The lower back of a humanoid robot needs a cover over its battery, oil cooler and power electronics, which give off heat; it takes light knocks indoors and must come off rearward for service. From the shoulder line's middle (y back, z up), the battery is 190 mm wide, ends at y = 189 with its rear corners bevelled by 28 mm, and offers M4 threads there at x = ±52, z = −195 and −65; the cooler and electronics breathe through side openings between y = −8 and 36. The chest cover ends at y = −44.3 and is about 224 mm wide at z = −152 and 270 mm at z = −75, and the upper cover's lower edge is at z = −45; we make 20 robots a year.

Twenty covers a year don't pay for a mould, so this one is printed in PA12 powder, which takes knocks and needs no supports. The wall is 2.5 mm, measured level; where the sides lean most, just below the upper cover, it is 2.3 mm thick.

The shell is a faceted U, open at the front, top and bottom. It is widest where it meets the chest cover and narrows toward the battery, so it slides straight on from behind. Inside, it clears the battery's sides by 2.5 mm. A gap of 0.3 mm to the upper cover allows for print tolerance.

The rear face stands at y = 195, 6 mm behind the battery. Four 16 mm bosses bridge that space, so the countersunk screws clamp on solid plastic and don't bend the wall.

The front edges lean on the chest cover when they are knocked. The sides are fixed only at the back, and their flat part from y = 120 to 165 alone (177 mm high, 1700 MPa) lets a free front edge give 4 mm per newton: a light knock of 5 N would push it in by 20 mm. So each edge has a lip, 2.5 mm thick measured level, that reaches forward to y = −48 outside the chest cover's side. The lip follows that side's curve, not this cover's facets: on each side the chest cover stands up to 2 mm further out near z = −98, and 4.5 mm further in at the bottom. A gap of 1 to 1.3 mm between them takes up both prints' error in width (0.3% of 135 mm, or 0.4 mm, each), and a knocked edge comes to rest on the chest cover once it has closed that gap. From y = −43 to −40, solid plastic joins the lip to the wall.

The edges behind the lips stop at y = −43, 1.3 mm from the chest cover. A print this deep varies by 0.7 mm (0.3% of 232 mm), so with a gap of only 0.3 mm a long one would strike the chest cover before it seats.

Eight rows of 4 mm slots let air through. Those in the sides run from y = 0 to 44, beside the openings that the cooler and electronics use. Those in the back are 72 mm long and face the battery.

The model, in CadQuery:

```python
"""Back cover."""

import cadquery as cq

BOLT = 4
CLEARANCE = 4.5  # ISO 273 medium
SUNK_HEAD = 2.24
WALL = 2.5
BATTERY = (95, 189, -215, -5)
SEAM = -44
YOKE_SEAM = -45
BACK_Y = 195
BACK_BEVEL = 30
BACK_ROWS = [(-222, 99), (-152, 112), (-75, 134), (YOKE_SEAM - 0.3, 120)]
CHEST_SIDE = [(-222, 95), (-152, 112), (-120, 122), (-105, 127.4), (-95, 131.2), (-88, 133.3), (-82, 134.6), (-75, 135.1), (-71, 134.6), (-67, 133.1), (-62, 130.3), (-55, 125.5), (-48, 121),
              (YOKE_SEAM - 0.3, 119.5)]  # z, half width of the chest cover; the flats between these points stay outside its curve
LIP, LIP_GAP = (-48, -43, -40), 1  # the lip's front, the wall's front edge, and the back of the solid plastic that joins them; the gap to the chest cover


def both(points):
    """A symmetric outline from its right half, listed upward."""
    return [*points, *[(-x, y) for x, y in reversed(points)]]


def inset(points, by):
    """An anticlockwise polygon drawn in on all sides."""
    out = []
    for k, p in enumerate(points):
        here = cq.Vector(*p)
        a = (here - cq.Vector(*points[k - 1])).normalized()
        b = (cq.Vector(*points[(k + 1) % len(points)]) - here).normalized()
        moved = here + cq.Vector(-a.y - b.y, a.x + b.x) * (by / (1 + a.dot(b)))
        out.append((moved.x, moved.y))
    return out


BACK_BOLTS = [(z, x) for x in (52, -52) for z in (-195, -65)]


def back_section(half):
    return both([(half, SEAM - 20), (half, 30), (BATTERY[0] + 5, 120), (BATTERY[0] + 5, BACK_Y - BACK_BEVEL), (BATTERY[0] + 5 - BACK_BEVEL, BACK_Y)])


def body(wall):
    """A solid with flat facets through the back's sections."""
    sections = [
        cq.Wire.makePolygon([cq.Vector(x, y, z) for x, y in inset(back_section(half + 0.5), wall)], close=True)
        for z, half in BACK_ROWS
    ]
    return cq.Workplane(obj=cq.Solid.makeLoft(sections, True))


def beside_chest(gap, front, back):
    """The chest cover's front view, wider by that gap on each side."""
    return (
        cq.Workplane("XZ", origin=(0, back, 0))
        .polyline(both([(half + gap, z) for z, half in CHEST_SIDE]))
        .close()
        .extrude(back - front)
    )


cover = (
    body(0)
    .union(beside_chest(LIP_GAP + WALL, *LIP[1:]))  # joins the lips to the walls
    .cut(body(WALL))
    .cut(cq.Workplane().box(300, LIP[1] + 90, 260, centered=(True, False, False)).translate((0, -90, -240)))
    .union(beside_chest(LIP_GAP + WALL, *LIP[:2]))  # lips that rest on the chest cover when knocked
    .cut(beside_chest(LIP_GAP, *LIP[:2]))
)

# screw bosses and their countersunk holes
cover = cover.union(
    cq.Workplane("ZX", origin=(0, BATTERY[1], 0))
    .pushPoints(BACK_BOLTS)
    .circle(8)
    .extrude(BACK_Y - BATTERY[1] - 1)
)
cover = (
    cover.copyWorkplane(cq.Workplane("ZX", origin=(0, BACK_Y + 0.05, 0)))
    .pushPoints(BACK_BOLTS)
    .cskHole(CLEARANCE, SUNK_HEAD * BOLT + 0.1, 90)
)

# vents
side_vent = cq.Workplane().box(300, 44, 4).edges("|X").fillet(1.9)
back_vent = cq.Workplane().box(72, BACK_Y - BATTERY[1], 4).edges("|Y").fillet(1.9)
for z in range(-170, -80, 12):
    cover = cover.cut(side_vent.translate((0, 22, z + 2)))
    cover = cover.cut(back_vent.translate((0, (BATTERY[1] + BACK_Y) / 2, z + 2)))

result = cover
```
